- Job: give the lid of a service hatch something to screw to. The hatch is in the sloping rear deck of an indoor robot's base.
- Hatch: 266 mm wide and 62 mm high along the slope, cut in a gently curved 3 mm ABS cover.
- Screw: one M3 × 10 from outside, square to the surface, 55 mm right of the centre line and halfway up the hatch. It will be undone at every battery change.
- Lid: round the screw it has a boss 11 mm across, which ends 4 mm below the cover's outer face and should land on this part.
- Access: screws deeper inside are reached through the hatch, so the strip within 40 mm of the centre line must stay open.
- Nothing else is near enough behind the hatch to hold the lid. 200 a year.

With nothing behind the hatch, the part has to span it. It is a strip 18 mm wide and 90 mm long that crosses the 62 mm opening and laps the cover by about 13 mm at one end and 15 mm at the other, where it is bonded. Its inner edge stays about 46 mm from the centre line, so the middle of the hatch is free for a screwdriver.

The front follows the cover's curved inner face and the back is flat. The strip is about 12 mm thick at the screw and at least 9 mm across the opening, which makes it stiff over the span and leaves 4.5 mm of material under the screw hole. Behind the cover it thins to about 8 mm at the upper end and just under 5 mm at the lower.

A round recess, 14 mm across, gives the lid's 11 mm boss a flat seat 4 mm below the outer face. A thread cut in nylon would wear with repeated use, so a hole 4 mm wide and 6.5 mm deep takes a heat-set M3 insert.

It is sintered PA12: the curved face comes free, and no tool is needed.

CAD program (CadQuery, mm):

```python
"""Right lid bridge, drawn in its place on the robot: x runs to the back, y from the centre line to the right, z up from the floor."""

import math
import cadquery as cq

BODY = (
    (10, -251.5, 255.2, 236, -50, 3.4, 4.4, 0, 0),
    (194, -247, 250.7, 231.5, -50, 3.4, 4.4, 0, 0),
    (214, -246.5, 250, 231, -50, 3.4, 4.4, 0, 0),
    (234, -246, 241.7, 230.5, -50, 3.4, 4.5, 0, 0),
    (254, -245.5, 241, 230, -50, 3.4, 4.5, 0, 0),
    (350, -243, 238.5, 227.5, -50, 3.4, 4.5, 0, 0),
    (376, -242.3, 236.5, 226.5, -53, 3.4, 4.6, 0.3, 1),
    (392, -241.8, 229, 225.5, -56, 3.4, 4.8, 0.6, 3),
    (440, -240.3, 179, 222, -65, 3.5, 4.8, 2, 8),
    (470, -239, 128, 219, -68, 3.7, 3.5, 3, 10),
    (515, -236, 80, 217, -68, 4.0, 2.8, 3, 8),
    (570, -227, 50, 215, -68, 4.4, 2.7, 3, 4),
    (640, -211, 40, 214, -68, 4.6, 2.8, 3, 3),
    (730, -188.5, 42, 213.5, -69, 4.3, 3.1, 3, 3),
    (775, -178, 45, 213, -78, 4.0, 3.4, 3, 3),
    (885, -151, 62, 213, -62, 3.6, 3.9, 3, 3),
    (970, -131, 83, 212, -50, 3.3, 4.2, 3, 3),
    (1050, -112, 110, 211, -38, 2.9, 4.4, 3, 3),
    (1090, -101, 128, 208, -33, 2.8, 4.4, 3, 3),
    (1120, -92, 144, 203, -26, 2.7, 4.4, 3, 3),
    (1165, -70, 174, 193, -10, 2.6, 4.4, 3, 3))
AROUND = 48  # points of a section
HIP_ZONE = (BODY, 222, 500, 32, 180)
WALL = 3  # formed ABS covers
BOND = 0.1
LID_AT = (206, 0, 416)
SIDES = (-1, 1)


def stations(rows):
    """How far each row lies along the profile, and the slopes of its sizes there, which never overshoot."""
    steps = [math.hypot(b[0] - a[0], max(abs(v - u) for u, v in zip(a[2:4], b[2:4]))) for a, b in zip(rows, rows[1:])]
    rates = [[(v - u) / h for u, v in zip(a, b)] for a, b, h in zip(rows, rows[1:], steps)]
    slopes = [[2 * p * q / (p + q) if p * q > 0 else 0 for p, q in zip(a, b)] for a, b in zip(rates, rates[1:])]
    run = [0]
    for step in steps:
        run.append(run[-1] + step)
    return run, [rates[0], *slopes, rates[-1]]


def row_at(rows, s):
    run, slopes = stations(rows)
    k = min(max(sum(r <= s for r in run) - 1, 0), len(rows) - 2)
    h = run[k + 1] - run[k]
    t = (s - run[k]) / h
    return [(1 + 2 * t) * (1 - t) ** 2 * a + t * (1 - t) ** 2 * h * p + t * t * (3 - 2 * t) * b + t * t * (t - 1) * h * q
            for a, b, p, q in zip(rows[k], rows[k + 1], slopes[k], slopes[k + 1])]


def crossing(rising, low, high):
    """Where a rising function passes zero."""
    for _ in range(40):
        middle = (low + high) / 2
        low, high = (middle, high) if rising(middle) < 0 else (low, middle)
    return low


def level(rows, z):
    return crossing(lambda s: row_at(rows, s)[0] - z, 0, stations(rows)[0][-1])


def on_skin(rows, s, turn):
    """A point of the skin; turn 0 is the back, 90 the right side, 180 the front."""
    z, front, back, half, widest, n_front, n_back, taper_front, taper_back = row_at(rows, s)
    c, d = math.cos(math.radians(turn)), math.sin(math.radians(turn))
    n, reach, taper = (n_back, back - widest, taper_back) if c > 0 else (n_front, widest - front, taper_front)
    r = (abs(c) ** n + abs(d) ** n) ** (-1 / n)
    return cq.Vector(widest + reach * r * c, (half - math.tan(math.radians(taper)) * reach * r * abs(c)) * r * d, z)


def skin_point(rows, s, turn):
    """A point of the skin and the way out there."""
    around = on_skin(rows, s, turn + 0.1) - on_skin(rows, s, turn - 0.1)
    upward = on_skin(rows, s + 1, turn) - on_skin(rows, s - 1, turn)
    return on_skin(rows, s, turn), around.cross(upward).normalized()


def ring(rows, s, depth, start=0, flat=True):
    """A section of the skin, moved inward by depth."""
    points = [p - n * depth for p, n in (skin_point(rows, s, start + 360 * k / AROUND) for k in range(AROUND))]
    if flat:
        z = sum(p.z for p in points) / AROUND
        points = [cq.Vector(p.x, p.y, z) for p in points]
    return cq.Wire.assembleEdges([cq.Edge.makeSpline(points, periodic=True, parameters=list(range(AROUND + 1)))])


def skin(zone, depth=0):
    """The solid inside a zone of the skin, or inside the surface that lies depth under it."""
    rows, low, high, steps, start = zone
    a, b = level(rows, low), level(rows, high)
    return cq.Solid.makeLoft([ring(rows, a + (b - a) * k / steps, depth, start, k in (0, steps)) for k in range(steps + 1)])


def seat(z, turn, rows=BODY):
    """The plane that touches the skin there: its x level, its y up the wall, its z outward."""
    point, way = skin_point(rows, level(rows, z), turn)
    return cq.Plane(point, cq.Vector(0, 0, 1).cross(way), way)


def insert_hole(workplane, d):
    """For a heat-set insert: M3 x 5 or M4 x 6."""
    return workplane.circle((d + 1) / 2).extrude(-(d + 3.5))


def on_deck(y):
    """The plane that touches the deck on the lid's middle line."""
    s = level(BODY, LID_AT[2])
    return seat(LID_AT[2], crossing(lambda turn: on_skin(BODY, s, turn).y - y, -80, 80))


LID_BOLTS = [on_deck(side * 55) for side in SIDES]
LID_BOSS = 4


def seam_tab(zone, wall, width, low, high, deep):
    """A strip that follows the cover's inner face, with a flat back."""
    strip = cq.Sketch().push([(0, (low + high) / 2)]).rect(width, high - low).reset().vertices().fillet(4)
    return (
        cq.Workplane(wall)
        .workplane(offset=-deep)
        .placeSketch(strip)
        .extrude(deep + 20)
        .intersect(cq.Workplane(obj=skin(zone, WALL + BOND)))
    )


def make_right_lid_bridge():
    bolt = LID_BOLTS[1]
    boss = cq.Workplane(bolt).workplane(offset=-LID_BOSS)
    return (
        seam_tab(HIP_ZONE, bolt, 18, -44, 46, 15)
        .cut(boss.circle(7).extrude(5))
        .cut(insert_hole(boss, 3))
    )


result = make_right_lid_bridge()
```
